Upper half of a 42 g toy quadcopter's body and four arms. Datum: body centre at floor level, nose to -y, mm.

- Motors: 7 mm cans at (±32.5, ±32.5), held near z 17 to 20; thrust 0.24 N each. Guard collars rest at z 20.5.
- Belly: joint at z 16.5, sloping down to nose and tail; screws at (-6.1, -19.8) and (±12.5, 0).
- Arm covers: a screw 28.8 out along each arm, 0.6 aside.
- Legs: a screw 10.7 outboard of each motor; a 1.1 peg 32.4 out, 1.45 aside.
- Flight board: 20 x 28 x 0.8, underside z 16.9, screws at (-7.5, -9) and (7.5, 8.5).
- Lamps: 3 mm, 7 outboard of each motor, shining up; two on the board at (±8, -12.1), to be seen outside.
- Wires: a 0.5 mm pair from each motor and a 0.25 mm pair from each arm lamp, held along the arm on their way to the board.
- Battery holder: pressed down at x ±11, y ±7.2, z 16.3.
- Battery: 20 x 38 x 7.5, slid in from the tail; to be led under the holder's roof at z 15.25.
- Two 1.3 mm power leads leave the tail above z 15.3, safe against tugs.
- All screws 1.4 mm, from below.
- 200,000 a year, glossy.

So many parts hang from this shell that I make it the chassis: every screw enters it from below, and the outside stays free of heads. It is ABS, injection moulded and parted at the joint, so the polished cavity forms the whole visible face. Walls are 1.1 mm in the body and 1.0 mm in the arms, with 1.5 degrees of draft and 1.5 mm blends where the arms meet the body.

Each motor passes through a ring with a 7.1 mm bore, whose six crush ribs reach in to 6.9 mm. The ribs give way to the can's tolerance, where a plain tight bore would strain the ring. Bosses are cored to 1.1 mm for the 1.4 mm screws, and those for the belly end in 2.9 mm spigots that locate it.

Four ribs reach down to the battery holder. Slots 1.05 mm wide pinch the 1.3 mm leads, in two ribs across the tail and again in the flank. Two eye-shaped openings let the board's lamps shine out.

The gloss limits what may stand behind the face: ribs of 0.9 to 1.1 mm behind a 1.1 mm wall, or arms solid for over 2 mm beside the peg and round the lamp, would show as sink marks. So the ribs are 0.5 mm thick at the edge and about 0.6 mm at the root. One such rib would grip the power leads over half the length, hence the two across the tail. Two crosses of thin ribs, in place of solid pins, bear on the flight board. The arms are cored from below between the screw's boss and the peg's socket, and round the lamp, which rests on thin arcs. Round the bosses for the flight board and the nose screw, the wall thins to 0.7 mm.

Ten bosses still miss the gloss. Those for the belly's two side screws and the four arm covers run into the flank, where the plastic is about 2 mm thick beside the pilot hole, so sink marks will show there, up to about 4 mm above the joint. Those for the four leg screws stand close to the lamps: between the two holes the plastic is 1.6 mm thick, against the arm's wall of 1.0 mm, so the arms' tips will show marks too. I can't thin these bosses, as a thread-forming screw needs about twice its diameter, and the brief fixes their places. Before the mould is cut, the lead engineer must choose between accepting these marks and moving the screws, which changes the belly and the legs too.

The model, in build123d:

```python
"""Upper shell."""

import functools
import math
from bisect import bisect
from itertools import accumulate
from build123d import *

SQUARE = 65
REACH = SQUARE / math.sqrt(2)  # from the middle to a motor
ARMS = (315, 225, 135, 45)  # front left, front right, rear right, rear left
SEAM = 16.5
NOSE_DIP = ((-19.5, SEAM), (-28, 12))  # the seam drops toward the nose and the tail: (y, z)
TAIL_DIP = ((19.5, SEAM), (33, 15.8))
WALL, BODY_WALL = 1.0, 1.1  # of the arms and of the body
DRAFT = 1.5
BLEND = 1.5  # between arms and body
RIB_T = 0.5  # of the ribs at their edge; the draft brings them to about 0.6 at the root, which keeps sink marks off the face
RELIEF_WALL = 0.7  # of the body round a boss's root, for the same reason
HULL = [
    (-27.4, 1.2, 13.1, 11.5, 2.0, 2.0),
    (-26.8, 3.0, 14.1, 10.2, 2.0, 2.2),
    (-25.2, 5.5, 15.8, 7.4, 2.0, 2.4),
    (-22, 8.6, 18.1, 3.8, 1.9, 3.0),
    (-17.5, 11.9, 20.5, 2.6, 1.8, 5.0),
    (-12, 13.5, 22.6, 2.1, 1.8, 5.5),
    (-6, 14.5, 24.0, 1.8, 1.8, 5.5),
    (1, 14.9, 24.9, 1.8, 1.9, 5.5),
    (8, 14.3, 25.3, 1.8, 2.1, 6.0),
    (13, 13.3, 25.1, 1.8, 2.3, 7.5),
    (18, 11.8, 24.3, 1.9, 2.5, 9.0),
    (23, 8.8, 22.6, 1.9, 2.5, 9.0),
    (28, 5.2, 20.0, 1.9, 2.4, 9.0),
    (31, 2.7, 17.9, 1.9, 2.1, 9.0),
    (32, 1.0, 16.7, 1.9, 2.0, 9.0)]
ARM = [
    (12, 4.6, 20.4, 13.8, 2.1, 2.2),
    (17, 4.0, 20.2, 13.8, 2.1, 2.2),
    (21, 3.4, 19.9, 13.8, 2.1, 2.2),
    (26, 3.2, 19.8, 13.8, 2.1, 2.2),
    (32, 3.2, 19.8, 13.8, 2.1, 2.2),
    (36, 3.7, 19.9, 14.2, 2.3, 2.6),
    (40, 5.0, 20.0, 14.6, 2.8, 3.5),
    (44, 5.9, 20.1, 14.7, 3.2, 4.0),
    (47, 6.0, 20.1, 14.7, 3.2, 4.0),
    (50, 5.4, 20.0, 14.7, 3.2, 4.0),
    (53, 4.0, 19.8, 14.8, 3.0, 3.5),
    (55.5, 2.1, 19.6, 14.9, 2.6, 3.0),
    (56.6, 1.0, 19.4, 15.0, 2.4, 2.6)]
CREASE_AT, CREASE_Z, CREASE = 18, (20.6, 23.4), (0.5, 0.2)  # the line on each flank where the tail begins, square to the rear arm; width and depth
MOTOR_D = 7
BORE_D, GRIP_D, CRUSH_R = MOTOR_D + 0.1, MOTOR_D - 0.1, 0.3  # pods, legs and collars clear the can and hold it by the crests of crush ribs
POD_TOP, POD_RING_D = 20.5, 9.2
POD_RING_Z = 17.1
TIP_X, TIP_D, TIP_SEAT = 10.7, 3.4, 14.4
LAMP_X, LAMP_SEAT = 7, 17.7
LAMP_D = 2.9
LAMP_FLANGE = (3.8, 1)
ARM_BOSS, ARM_BOSS_D = (28.8, 0.6, 15.6), 3  # x, y and the height at which the bosses meet
PEG_AT, PEG_D, PEG_H = (32.4, 1.45), 1.1, 1.2
CLEAT_X, LANE = 21.5, -1.2  # the wires run through a slotted rib on this side of the arm
PILOT_D = 1.1
BOSS_D = 3.3
FLANGE = 1.1
BODY_SCREW, TIP_SCREW = 4, 5
SPIGOT_D, SPIGOT_H = 2.9, 1.1  # each upper boss enters a socket in the belly
NOSE_BOSS, SIDE_BOSS = (-6.1, -19.8, 13.8), (12.5, 0, 15.3)  # x, y and the height at which the bosses meet
SHELL_BOSSES = (NOSE_BOSS, SIDE_BOSS, (-SIDE_BOSS[0], *SIDE_BOSS[1:]))
BOARD_T = 0.8
FLIGHT_Z = 16.9
FLIGHT_HOLES = ((-7.5, -9), (7.5, 8.5))
EYE_AT, EYE_R, EYE_TIP, EYE_TIP_R = (8, -12.1), 1.3, (7.5, -17), 0.6
POWER_PADS = ((-3.9, 13), (-0.6, 13))  # plus, minus
LEAD_RIB_Y = (15.8, 18.6)
LEAD_SLOT = 1.05
EXIT_AT, EXIT_TURN, EXIT_TOP = (-3.6, 28.2), 15, 19  # the slot in the tail's right flank that pinches the power leads, above the battery's way
CELL = (20, 38, 7.5)
TRAY_Z = 6
TRAY_T = 1
ROOF_T = 1.05
BAY_PLAY, HEADROOM = 0.35, 0.75  # for a pouch 0.5 over its width, and swollen by a tenth
CELL_Z = TRAY_Z + TRAY_T
BAY_X, BAY_TOP = CELL[0] / 2 + BAY_PLAY, CELL_Z + CELL[2] + HEADROOM
ROOF_TOP = BAY_TOP + ROOF_T
HOOP_Y = (-7.2, 7.2)
FIN_X, FIN_Y = 5.9, (14.8, 20, 24.6)  # two fins in the tail roof the bay's mouth: front end, start and end of their ramp
UP = (Align.CENTER, Align.CENTER, Align.MIN)
DOWN = (Align.CENTER, Align.CENTER, Align.MAX)
ALONG_Y = Plane(origin=(0, 0, 0), x_dir=(0, 1, 0), z_dir=(0, 0, 1))


def slope(degrees):
    return math.tan(math.radians(degrees))


def seam(y):
    """Height of the seam between canopy and belly."""
    for (y0, z0), (y1, z1) in (NOSE_DIP, TAIL_DIP):
        if (y - y0) / (y1 - y0) > 0:
            return z0 + (z1 - z0) * (y - y0) / (y1 - y0)
    return SEAM


def even(rows, count):
    """Rows at even steps, on curves that pass through the given ones and never overshoot them."""
    steps = [math.hypot(b[0] - a[0], max(abs(b[1] - a[1]), abs(b[2] - a[2]))) for a, b in zip(rows, rows[1:])]
    rates = [[(v - u) / h for u, v in zip(a, b)] for a, b, h in zip(rows, rows[1:], steps)]
    slopes = [rates[0], *([2 * p * q / (p + q) if p * q > 0 else 0 for p, q in zip(a, b)] for a, b in zip(rates, rates[1:])), rates[-1]]
    out = []
    for i in range(count):
        s, k = i * sum(steps) / (count - 1), 0
        while k < len(steps) - 1 and s > steps[k]:
            s, k = s - steps[k], k + 1
        t, h = s / steps[k], steps[k]
        out.append([(1 + 2 * t) * (1 - t) ** 2 * a + t * (1 - t) ** 2 * h * p + t * t * (3 - 2 * t) * b + t * t * (t - 1) * h * q
                    for a, b, p, q in zip(rows[k], rows[k + 1], slopes[k], slopes[k + 1])])
    return out


def arch(x, half, base, crest, full, draft):
    """A section across x from the seam to the crest; its drafted flanks run on past the seam, to be trimmed there."""
    rise, spans = crest - base, 16
    lean = min(draft * abs(rise), 0.3 * half)
    turns = [k * math.pi / 600 for k in range(601)]
    lifts = [math.sin(t) ** (2 / full) if 0 < k < 600 else 0 for k, t in enumerate(turns)]
    fine = [Vector(x, (half - lean * r) * math.copysign(abs(math.cos(t)) ** (2 / full), math.cos(t)), base + rise * r) for t, r in zip(turns, lifts)]
    run = [0, *accumulate((b - a).length for a, b in zip(fine, fine[1:]))]
    spots = [(bisect(run, s := run[-1] * k / spans) - 1, s) for k in range(1, spans)]
    points = [fine[0], *(fine[i] + (fine[i + 1] - fine[i]) * ((s - run[i]) / (run[i + 1] - run[i])) for i, s in spots), fine[-1]]
    up, down = (Vector(0, -lean, way * rise).normalized() * (run[-1] / spans) for way in (1, -1))
    points = [points[0] - up, *points, points[-1] + down]
    return Wire([Edge.make_spline(points, [up, down], parameters=list(range(spans + 3)), scale=False), Edge.make_line(points[-1], points[0])])


def skin(table, side, inset, base=lambda x: SEAM, at=Plane.XY):
    """The smooth solid above (side 1) or below (-1) the seam; with an inset, what lies that far inside it."""
    rows = even([(x, half, top, n) if side > 0 else (x, half, bottom, m) for x, half, top, bottom, n, m in table], 26)
    sections = []
    for a, (x, half, crest, full), b in zip([rows[0], *rows], rows, [*rows[1:], rows[-1]]):
        wide, high = (math.hypot(1, (b[i] - a[i]) / (b[0] - a[0])) for i in (1, 2))
        if full < 2.1:  # pointed sections need more to keep their flanks as thick
            full, wide = full - 0.6 * inset * (2.1 - full), wide * (1 + 0.5 * (2.1 - full))
        depth = inset * (1 + 0.45 * abs(base(b[0]) - base(a[0])) / (b[0] - a[0]))  # and so do those that sink with the seam
        half, crest = half - depth * wide, crest - side * depth * high
        if half > 0.6 and side * (crest - base(x)) > 0.4:
            sections.append(at * arch(x, half, base(x), crest, full, slope(DRAFT) * min(wide, 3)))
    return Solid.make_loft(sections)


@functools.cache
def hull(side, inset=0.0):
    return skin(HULL if side > 0 else HULL[:12], side, inset, seam, ALONG_Y)


@functools.cache
def arm(side, inset=0.0):
    return skin(ARM, side, inset)


def on_arms(shape):
    return [shape.rotate(Axis.Z, a) for a in ARMS]


def post(x, y, z0, z1, d, draft=0.7):
    """A round boss, pin or cored hole that is d across at z1 and grows toward its root at z0."""
    h = abs(z1 - z0)
    return Solid.make_cone(d / 2 + h * slope(draft), d / 2, h, Plane((x, y, z0), z_dir=(0, 0, z1 - z0)))


def pilot(x, y, mouth, depth, d=PILOT_D, lead=0.25, point=0.0):
    """A cored hole with a lead-in, running up from its mouth; its last stretch may taper like the screw's point."""
    line = [(0, -0.1), (d / 2 + lead + 0.1, -0.1), (d / 2, lead), (d / 2, depth - point), *([(d / 4, depth)] if point else []), (0, depth)]
    return Solid.revolve(Face(Wire.make_polygon([(x + r, y, mouth + z) for r, z in line])), 360, Axis((x, y, 0), (0, 0, 1)))


def rib(xs, ys, z0, z1, draft=0.7):
    """A block that spans xs and ys at z1 and grows toward its root at z0."""
    def outline(z, g):
        return Wire.make_polygon([(xs[0] - g, ys[0] - g, z), (xs[1] + g, ys[0] - g, z), (xs[1] + g, ys[1] + g, z), (xs[0] - g, ys[1] + g, z)])
    return Solid.make_loft([outline(z0, abs(z1 - z0) * slope(draft)), outline(z1, 0)], ruled=True)


def ribbed_bore(d, grip, count):
    """A bore whose crush ribs reach in to the diameter grip."""
    with BuildSketch() as bore:
        Circle(d / 2)
        with PolarLocations(grip / 2 + CRUSH_R, count):
            Circle(CRUSH_R, mode=Mode.SUBTRACT)
    return bore.sketch


@functools.cache
def below_seam():
    """All that lies under the seam."""
    with BuildPart() as below:
        with Locations((0, 0, SEAM)):
            Box(140, 140, 40, align=DOWN)
        with BuildSketch(Plane.YZ):
            for (y0, z0), (y1, z1) in (NOSE_DIP, TAIL_DIP):
                Polygon(*sorted([(y0, z0), (y1, z1)]), (y1 * 1.1, z0), align=None)
        extrude(amount=12.5, both=True, mode=Mode.SUBTRACT)
    return below.part


@functools.cache
def airframe(side):
    """The solid half of body and arms on that side of the seam, the arms blended into the body."""
    with BuildPart() as half:
        add([hull(side), *on_arms(arm(side))])
        add(below_seam(), mode=Mode.SUBTRACT if side > 0 else Mode.INTERSECT)
        roots = [e for e in half.edges() if 14 < math.hypot((c := e.center()).X, c.Y) < 23 and abs(abs(c.X) - abs(c.Y)) < 4 and side * (c.Z - SEAM) > 1]
        fillet(roots, BLEND)
    return half.part


@functools.cache
def upper_arm_fittings():
    """What stands inside one arm of the upper shell: wire cleat, screw boss, peg socket, lamp seat and motor ring."""
    with BuildPart() as fittings:
        add(rib((CLEAT_X - RIB_T / 2, CLEAT_X + RIB_T / 2), (-4, 4), POD_TOP, SEAM + 0.1))
        add(rib((CLEAT_X - 1, CLEAT_X + 1), (LANE - 0.8, LANE + 0.8), SEAM - 1, SEAM + 1.6), mode=Mode.SUBTRACT)
        add([post(*ARM_BOSS[:2], POD_TOP, SEAM + 0.1, ARM_BOSS_D + 0.1), post(*PEG_AT, POD_TOP, SEAM + 0.1, PEG_D + 1.7)])
        add(rib((ARM_BOSS[0] - 1, ARM_BOSS[0] + 1), (ARM_BOSS[1], 4), POD_TOP, SEAM + 0.1))  # closes the cleft between boss and flank
        # the lamp's flange rests on two thin arcs and on the edge of the solid tip
        lamp = REACH + LAMP_X
        add(post(lamp, 0, POD_TOP + 1, LAMP_SEAT, LAMP_D + 0.15 + 2 * RIB_T) & rib((lamp - 1.2, lamp + 1.2), (-6, 6), POD_TOP + 2, SEAM))
        add(rib((lamp + 1.8, REACH + TIP_X - 1), (-6, 6), POD_TOP + 1, LAMP_SEAT))
        add(post(REACH, 0, POD_TOP + 1, POD_RING_Z, POD_RING_D + 0.4))
        add(arm(1, WALL / 2), mode=Mode.INTERSECT)
        add(post(*ARM_BOSS[:2], SEAM + 0.5, ARM_BOSS[2], ARM_BOSS_D))
    return fittings.part


def board_pilots(grow=0.0):
    """The holes for the flight board's screws: the rear one is cored up to the canopy's wall, the front one into it, leaving about 0.5."""
    return [pilot(x, y, FLIGHT_Z + BOARD_T, BODY_SCREW - BOARD_T + spare + grow, PILOT_D + 2 * grow, point=0.7) for (x, y), spare in zip(FLIGHT_HOLES, (0.5, 1.8))]


def arm_pilots(grow=0.0):
    """The holes for the arm covers' screws."""
    return on_arms(pilot(*ARM_BOSS, BODY_SCREW - FLANGE + 0.5 + grow, PILOT_D + 2 * grow, point=0.7))


def lead_exit():
    """The slot through which the power leads leave the tail, one over the other."""
    return rib((-LEAD_SLOT / 2, LEAD_SLOT / 2), (-3.2, 3.2), BAY_TOP - 1, EXIT_TOP).rotate(Axis.Z, EXIT_TURN).translate((*EXIT_AT, 0))


def tail_fin(x):
    """One of the fins whose lower edge leads the battery down under the bay's roof."""
    front, knee, end = FIN_Y
    with BuildPart() as fin:
        add(rib((x - RIB_T / 2, x + RIB_T / 2), (front, end + 1), 26, BAY_TOP, 0.5))
        with BuildSketch(Plane.YZ):
            Polygon((knee, BAY_TOP), (knee, BAY_TOP - 1), (end + 2, BAY_TOP - 1), (end + 2, SEAM), (end, SEAM), align=None)
        extrude(amount=BAY_X, both=True, mode=Mode.SUBTRACT)
    return fin.part


def tail_creases():
    with BuildPart() as creases:
        with Locations((0, 0, CREASE_Z[0])), PolarLocations(CREASE_AT, 2, 45, 180):
            Box(CREASE[0], 2 * CREASE_AT - 6, CREASE_Z[1] - CREASE_Z[0], align=UP)
        with Locations((0, 0, SEAM)):
            Box(10, 80, 20, mode=Mode.SUBTRACT)
        add(hull(1, CREASE[1]), mode=Mode.SUBTRACT)
    return creases.part


def boss_reliefs():
    """The room that thins the wall round the roots of those bosses that stand clear of the flanks."""
    with BuildPart() as reliefs:
        add([post(x, y, 12, 26, BOSS_D + 2) for x, y in (*FLIGHT_HOLES, NOSE_BOSS[:2])])
        add(hull(1, RELIEF_WALL), mode=Mode.INTERSECT)
    return reliefs.part


@functools.cache
def make_upper_shell():
    board_top = FLIGHT_Z + BOARD_T
    with BuildPart() as inner:
        for x, y in FLIGHT_HOLES:
            add(post(x, y, 26, board_top, BOSS_D))
            # across from each boss, a cross of two thin ribs bears on the board
            add([rib((-x - a, -x + a), (y - b, y + b), 26, board_top) for a, b in ((0.7, RIB_T / 2), (RIB_T / 2, 0.7))])
        add([post(x, y, 26, SEAM + 0.1, BOSS_D) for x, y, z in SHELL_BOSSES])
        # two ribs across the tail, whose slots pinch the power leads' soft insulation
        add([rib((-12, 12), (y - RIB_T / 2, y + RIB_T / 2), 26, 20.2) for y in LEAD_RIB_Y])
        add([rib((x - LEAD_SLOT / 2, x + LEAD_SLOT / 2), (LEAD_RIB_Y[0] - 1, LEAD_RIB_Y[1] + 1), 19, 22.4) for x, _ in POWER_PADS], mode=Mode.SUBTRACT)
        add([tail_fin(FIN_X), tail_fin(-FIN_X)])
        # four ribs bear on the battery holder's posts, beside the flight board
        add([rib((BAY_X + 0.1, 15), (y - RIB_T / 2, y + RIB_T / 2), 26, SEAM + 0.1, 0.5).rotate(Axis.Z, turn) for y in HOOP_Y for turn in (0, 180)])
        add(hull(1, WALL / 2), mode=Mode.INTERSECT)
        add([rib((BAY_X + 0.15, BAY_X + 1.5), (y - RIB_T / 2 + 0.03, y + RIB_T / 2 - 0.03), SEAM + 0.3, ROOF_TOP).rotate(Axis.Z, turn) for y in HOOP_Y for turn in (0, 180)])
    with BuildPart() as shell:
        add(airframe(1))
        add(tail_creases(), mode=Mode.SUBTRACT)
        add([hull(1, BODY_WALL), *on_arms(arm(1, WALL))], mode=Mode.SUBTRACT)
        add(boss_reliefs(), mode=Mode.SUBTRACT)
        add([inner.part, *on_arms(upper_arm_fittings())])
        add(lead_exit(), mode=Mode.SUBTRACT)
        add(post(*NOSE_BOSS[:2], SEAM + 0.5, NOSE_BOSS[2] + SPIGOT_H + 0.1, BOSS_D - 0.1))
        add([post(x, y, SEAM + 0.5, z, SPIGOT_D) for x, y, z in SHELL_BOSSES])
        # motor rings and tip bosses
        add(on_arms(post(REACH, 0, POD_TOP - 1.2, POD_TOP, POD_RING_D, 3)))
        tip = post(REACH + TIP_X, 0, SEAM, POD_TOP, TIP_D - 0.1)
        add(on_arms(tip.fillet(0.7, [tip.edges().sort_by(Axis.Z)[-1]])))
        with BuildSketch(Plane.XY.offset(POD_TOP)), PolarLocations(REACH, 4, 45):
            add(ribbed_bore(BORE_D, GRIP_D, 6))
        extrude(amount=-5, mode=Mode.SUBTRACT)
        with Locations((0, 0, POD_TOP)), PolarLocations(REACH, 4, 45):
            Cone(GRIP_D / 2 - 0.1, GRIP_D / 2 + 0.4, 0.5, align=DOWN, mode=Mode.SUBTRACT)
        add(on_arms(pilot(REACH + LAMP_X, 0, LAMP_SEAT, 4, LAMP_D + 0.15, 0.1)), mode=Mode.SUBTRACT)
        add(on_arms(post(REACH + LAMP_X, 0, SEAM - 0.1, LAMP_SEAT - 0.05, LAMP_FLANGE[0] + 0.3)), mode=Mode.SUBTRACT)
        add(on_arms(pilot(REACH + TIP_X, 0, SEAM, TIP_SEAT + TIP_SCREW + 0.5 - SEAM)), mode=Mode.SUBTRACT)
        add(on_arms(pilot(*PEG_AT, SEAM + 0.1, PEG_H + 0.6, PEG_D + 0.15, 0.2, 0.5)), mode=Mode.SUBTRACT)  # cored past the peg's end, up to the wall
        add(board_pilots() + arm_pilots(), mode=Mode.SUBTRACT)
        add([pilot(x, y, z, BODY_SCREW - FLANGE + 0.5) for x, y, z in SHELL_BOSSES], mode=Mode.SUBTRACT)
        # the eyes, through which the nose lamps shine
        run, turn = math.dist(EYE_AT, EYE_TIP), math.degrees(math.atan2(EYE_TIP[1] - EYE_AT[1], EYE_TIP[0] - EYE_AT[0]))
        c = (EYE_R - EYE_TIP_R) / run
        s = math.sqrt(1 - c * c)
        with BuildSketch(Plane.XY.offset(board_top + 0.5)):
            with BuildLine(Pos(*EYE_AT) * Rot(0, 0, turn)):
                back = ThreePointArc((EYE_R * c, EYE_R * s), (-EYE_R, 0), (EYE_R * c, -EYE_R * s))
                front = ThreePointArc((run + EYE_TIP_R * c, -EYE_TIP_R * s), (run + EYE_TIP_R, 0), (run + EYE_TIP_R * c, EYE_TIP_R * s))
                Line(back @ 1, front @ 0)
                Line(front @ 1, back @ 0)
            make_face()
            mirror(about=Plane.YZ)
        extrude(amount=6, mode=Mode.SUBTRACT)
    return shell.part


result = make_upper_shell()
```
